A drone's folding propeller blade is solid, 467 mm from hinge to tip. To avoid voids, the moulding supplier limits this nylon to about 4.5 mm, so the blade has a core, over which a PA6-GF30 skin is moulded. Design the core for the anticlockwise blade.

- Hinge: a knurled steel bush, 12 mm outside and 11 mm long, is the datum. The finished eye round it is 32 mm across and 11 mm thick.
- Finished blade, by distance from the hinge:

| mm | Chord | Thickness | Pitch |
|---|---|---|---|
| 25 | 28 | 10.4 | 2° |
| 80 | 58 | 9.2 | 14° |
| 142 | 86 | 8 | 14° |
| 232 | 77 | 6.2 | 11° |
| 350 | 56 | 4.2 | 9° |

- Pull at the hinge: 3.8 kN at 2,900 rpm.
- The skin's melt must not push the core out of place.
- Core and skin must fuse.
- 16,000 a year.

To fuse with the skin, the core is the same PA6-GF30. That alone is not enough: melt at 280 °C on a core at 80 °C makes about 180 °C where they meet, and PA6 melts at 220 °C. So the core must go into the second mould dry and with its surface at about 170 °C, which makes 225 °C. It is injection-moulded round the steel bush, so core and skin both hold the hinge.

The core takes 40% of the blade's thickness: 4.2 mm at the shank and 4.4 mm at the eye. That leaves about 3 mm of skin on each side, so neither shot is thick enough for voids. The core follows the blade's twist and camber, and the mould parts along that curved middle surface.

It ends 340 mm from the hinge. There the whole blade is under 4.5 mm thick and can be skin alone. The core's eye is 26 mm across, which leaves 3 mm of skin round it.

Five small pips, each 4 × 1.8 mm, reach down to the blade's underside. In the second mould the core stands on them while retracting pins press from above, so the melt can't lift or bend it. They end flush with the finished surface.

On a plain upper face, the pins would hold nothing sideways: the melt could swing the core about the round bush, and 1° moves its far end by 6 mm. So the upper face has two slots, 3 mm wide and 6 mm long, over the pips at 232 and 290 mm, and the retracting pins there enter them. The slots reach down to the core's middle surface, which makes them 1.2 and 1 mm deep, and the skin fills them once the pins draw back. They run along the blade, because the core is about 1 mm longer at 170 °C than cold.

The part in build123d (millimetres):

```python
"""Blade spar ccw."""

import math
from functools import cache
from build123d import *

ADD, CUT, KEEP = Mode.ADD, Mode.SUBTRACT, Mode.INTERSECT
X = Vector(1, 0, 0)
Z = Vector(0, 0, 1)
SIDES = (-1, 1)
CENTRE = [(0, 0)]
PROP_D = 1016
PIVOT_Y = 41
PIVOT_SHOULDER = 25
PIVOT_TAKE_UP = 0.6  # the clamp that holds the blade's eye is this much taller than the shoulder of the hinge screw, so that the screw's nut can squeeze it
EYE_D, EYE_FLAT = 32, 0.3  # the flat takes the gate
WEAR_T = 1
BUSH_D = 12
JAW_T = 6.3
JAW_H = (PIVOT_SHOULDER + PIVOT_TAKE_UP) / 2
EYE_T = 2 * (JAW_H - JAW_T - WEAR_T)
BLADE_STATIONS = [(4, 13.5, -13.5, 10.4, 0, 0), (25, 14, -14, 10.4, 2, 0), (50, 17, -20, 10, 8.5, 0.3), (80, 23, -35, 9.2, 14, 0.3), (110, 29, -49, 8.5, 15, 0.5), (142, 31, -55, 8, 14, 1),
                  (182, 31, -53, 7.2, 12.5, 2), (232, 29, -48, 6.2, 11, 3), (290, 26, -42, 5.2, 10, 5), (350, 23, -33, 4.2, 9, 7), (405, 20, -27, 3.2, 8, 9), (442, 16, -23, 2.5, 7.5, 11),
                  (PROP_D / 2 - PIVOT_Y, 6, -20, 1.8, 7, 13)]
BLADE_LAND, SHANK_LAND, SHANK_END = 0.9, 5, 100  # thickness of the edges; those of the shank are blunt and run out
SPAR_CHORDS = [(0.12, 0.88), (0.11, 0.88), (0.08, 0.87), (0.06, 0.83), (0.05, 0.8), (0.05, 0.79), (0.06, 0.76), (0.09, 0.7), (0.13, 0.62), *[(0.17, 0.54)] * 4]
SPAR_SHARE, SPAR_END, SPAR_LAND, SPAR_EYE_D = 0.4, 340, 1.2, 26  # its share is of the blade's thickness
SPAR_PIPS, PIP = [(3, 0.35), (5, 0.2), (5, 0.6), (7, 0.35), (8, 0.35)], (4, 1.8)  # station and place along the chord; in the second mould, retracting pins hold the spar down on them
SPAR_SLOTS, SLOT = SPAR_PIPS[3:], (6, 3)  # the pins over the outer two pips enter these, so that the spar can't swing about the bush


def corner_arc(before, corner, after, radius):
    """Start, middle and end of the arc that rounds a corner."""
    a, b = (before - corner).normalized(), (after - corner).normalized()
    half = math.radians(a.get_angle(b)) / 2
    setback = radius / math.tan(half)
    return corner + a * setback, corner + (a + b).normalized() * (radius / math.sin(half) - radius), corner + b * setback


def outline(points, radius=0):
    """A sketch through corners (x, y) or (x, y, radius)."""
    corners, runs, edges = [Vector(*p[:2]) for p in points], [], []
    for k, p in enumerate(points):
        r = p[2] if len(p) > 2 else radius
        runs.append(corner_arc(corners[k - 1], corners[k], corners[(k + 1) % len(points)], r) if r else (corners[k],))
    for last, run in zip(runs[-1:] + runs, runs):
        if (run[0] - last[-1]).length > 1e-6:
            edges.append(Edge.make_line(last[-1], run[0]))
        if len(run) > 1:
            edges.append(Edge.make_three_point_arc(*run))
    face = Face(Wire(edges))
    return face if face.normal_at().Z > 0 else outline(points[::-1], radius)


def span(x0, x1, y0, y1, radius=0):
    return outline([(x0, y0), (x1, y0), (x1, y1), (x0, y1)], radius)


def oblong(length, width, radius=0, at=(0, 0)):
    return span(at[0] - length / 2, at[0] + length / 2, at[1] - width / 2, at[1] + width / 2, radius)


def prism(sketch, z0, z1, draft=0):
    """The sketch drawn from z0 to z1, narrowing by draft on the way."""
    rise = Z * abs(z1 - z0)
    solid = Solid.extrude_taper(sketch, rise, draft) if draft else Solid.extrude(sketch, rise)
    return Pos(0, 0, z0) * (solid if z1 > z0 else solid.mirror(Plane.XY))


def pad(sketches, z0, z1, draft=0, on=Plane.XY, mode=ADD):
    """Extrudes one sketch, or a list of them, from z0 to z1 above a plane."""
    add([on.location * prism(s, z0, z1, draft) for s in (sketches if isinstance(sketches, list) else [sketches])], mode=mode)


def posts(points, d, z0, z1, draft=0, on=Plane.XY, mode=ADD):
    """Round bosses or holes, d across at z0, narrowing by draft toward z1."""
    height = abs(z1 - z0)
    planes = [Plane((*p, z0), x_dir=X, z_dir=Z * (z1 - z0)) for p in points]
    tip = d / 2 - height * math.tan(math.radians(draft))
    add([on.location * (Solid.make_cone(d / 2, tip, height, p) if draft else Solid.make_cylinder(d / 2, height, p)) for p in planes], mode=mode)


def turned(profile, on=Plane.XY, mode=ADD):
    """Revolves corners (radius, z) about the plane's z."""
    revolve(on.location * Plane.XZ.location * outline(profile), Axis(on.origin, on.z_dir), mode=mode)


def blade_camber(station, along):
    """The point of a station's camber line, along running from 0 at the leading edge to 1 at the trailing edge."""
    x, lead, trail, _, pitch, drop = station
    arch = 0.05 * (lead - trail) * min(x / 110, 1) * 4 * along * (1 - along)
    y = lead + (trail - lead) * along
    return Vector(x, y, y * math.tan(math.radians(pitch)) + arch - drop)


def aerofoil(station, lead, trail, thickness, land):
    """A section round the stretch of a station's camber line from lead to trail."""
    steps, fullness = (0, 0.04, 0.14, 0.33, 0.56, 0.8, 1), (0, 0.45, 0.82, 1, 0.85, 0.47, 0)
    skins = [[blade_camber(station, lead + (trail - lead) * s) + Z * side * (land + (thickness - land) * f) / 2 for s, f in zip(steps, fullness)] for side in SIDES]
    curves = [Edge.make_spline(skin, parameters=list(range(len(steps)))) for skin in skins]
    return Wire([curves[0], Edge.make_line(skins[0][-1], skins[1][-1]), curves[1], Edge.make_line(skins[1][0], skins[0][0])])


def blade_eye(d, thickness):
    turned([(0, -thickness / 2), (d / 2 - 0.2, -thickness / 2), (d / 2, 0), (d / 2 - 0.2, thickness / 2), (0, thickness / 2)], on=Plane(Rot(0, 0, 180)))
    pad(span(-d, EYE_FLAT - d / 2, -9, 9), -thickness, thickness, mode=CUT)


@cache
def blade_body():
    """Solid from eye to tip: the section's stiffness in torsion keeps flutter above the motor's speed."""
    with BuildPart() as body:
        add(Solid.make_loft([aerofoil(station, 0, 1, station[3], max(BLADE_LAND, SHANK_LAND * (1 - station[0] / SHANK_END))) for station in BLADE_STATIONS]))
        blade_eye(EYE_D, EYE_T)
        posts(CENTRE, BUSH_D, -EYE_T, EYE_T, mode=CUT)
    return body.part


@cache
def spar_body():
    with BuildPart() as body:
        add(Solid.make_loft([aerofoil(station, *chord, SPAR_SHARE * station[3], SPAR_LAND) for station, chord in zip(BLADE_STATIONS, SPAR_CHORDS)]))
        split(bisect_by=Plane.YZ.offset(SPAR_END), keep=Keep.BOTTOM)
        blade_eye(SPAR_EYE_D, SPAR_SHARE * EYE_T)
        for station, along in SPAR_PIPS:
            pad(oblong(*PIP), 0, -EYE_T / 2, 3, on=Plane(blade_camber(BLADE_STATIONS[station], along)))
        for station, along in SPAR_SLOTS:  # from above the upper face down to the middle surface
            pad(oblong(*SLOT), 2, 0, 1, on=Plane(blade_camber(BLADE_STATIONS[station], along)), mode=CUT)
    return body.part


@cache
def make_blade_spar_ccw():
    with BuildPart() as spar:
        add(spar_body())
        add(blade_body(), mode=KEEP)  # the pips end flush with the underside
    return spar.part


result = make_blade_spar_ccw()
```
